A latch shaft, 21.7 mm across, turns in the side walls of a lifting arm made of 60 mm square tube with 5 mm walls. The walls are thin for it. Please design the reinforcement for the left wall.

The shaft sits just below a knee in the arm. From the point where the two centrelines meet, the upper tube runs straight up and the lower one runs down at 49° to it, toward the glass. The shaft's axis is on the lower centreline, 50.3 mm from that point. The tubes' corners have a 10 mm radius. In the knee both tubes are butt-welded to an 8 mm mitre plate, flush with their walls.

A latch hook swings beside the wall, with its inner face 5.5 mm out from the tube. At twice the rated load the shaft presses on this side with 12 kN. The shaft swings 20° each time the latch opens. Outdoor use; 200 a year.

On the tube wall alone the shaft would bear with 12 kN / (21.7 × 5) = 111 MPa. A 5 mm plate welded on doubles the length of the hole and halves that to 55 MPa. It also leaves 0.5 mm of side play for the hook. The plate is faced after welding to keep that gap true.

The outline follows the knee, 70 mm down the lower tube and 38 mm up the upper one, so the plate is welded to both members. The beads of the knee's butt welds are dressed flush first, so that it lies flat across them. At 42 mm wide it covers the flat of the wall, and the fillet weld runs where the tube's corners begin to round. All corners are rounded to 14 mm, so the weld can run round without a sharp turn.

The 22 mm hole gives the shaft 0.3 mm of play and is drilled in line through plate and tube after welding. S355 matches the tube and welds readily. The blank is laser-cut from 6 mm sheet, which leaves 1 mm for facing it to 5 mm, and zinc-plated with the arm.

The part in OpenSCAD (millimetres):

```openscad
// Left knee plate.
//
// The origin is where the tubes' centrelines meet. X runs up the upper tube, Y away from the glass; the face at Z = 5 lies on the tubes.

$fn = 96;

TILT_Z = 120;  // from the glass to the pivot at the lower tube's far end; LATCH_ALONG starts at that pivot
FOOT_ANGLE = 49;
POST_Z = 250;
FOOT_L = (POST_Z - TILT_Z) / sin(FOOT_ANGLE);
KNEE_T = 5;
KNEE_W = 42;
KNEE_DOWN = 70;
KNEE_UP = 38;
KNEE_R = 14;
LATCH_ALONG = 122;
LATCH_HOLE = 22;
KNEE_HOLE = (LATCH_ALONG - FOOT_L) * [cos(FOOT_ANGLE), sin(FOOT_ANGLE)];

half = KNEE_W / 2;
slip = KNEE_W / 2 * tan(FOOT_ANGLE / 2);
low = -KNEE_DOWN * [cos(FOOT_ANGLE), sin(FOOT_ANGLE)];
across = half * [sin(FOOT_ANGLE), -cos(FOOT_ANGLE)];
eps = 0.01;

module outline() {
    // rounds the inner corner and the outer ones alike
    offset(r = KNEE_R) offset(r = -2 * KNEE_R) offset(delta = KNEE_R)
        polygon([low + across, [slip, -half], [KNEE_UP, -half], [KNEE_UP, half], [-slip, half],
                 low - across]);
}

difference() {
    linear_extrude(KNEE_T) outline();
    translate([KNEE_HOLE.x, KNEE_HOLE.y, -eps])
        cylinder(d = LATCH_HOLE, h = KNEE_T + 2 * eps);
}
```
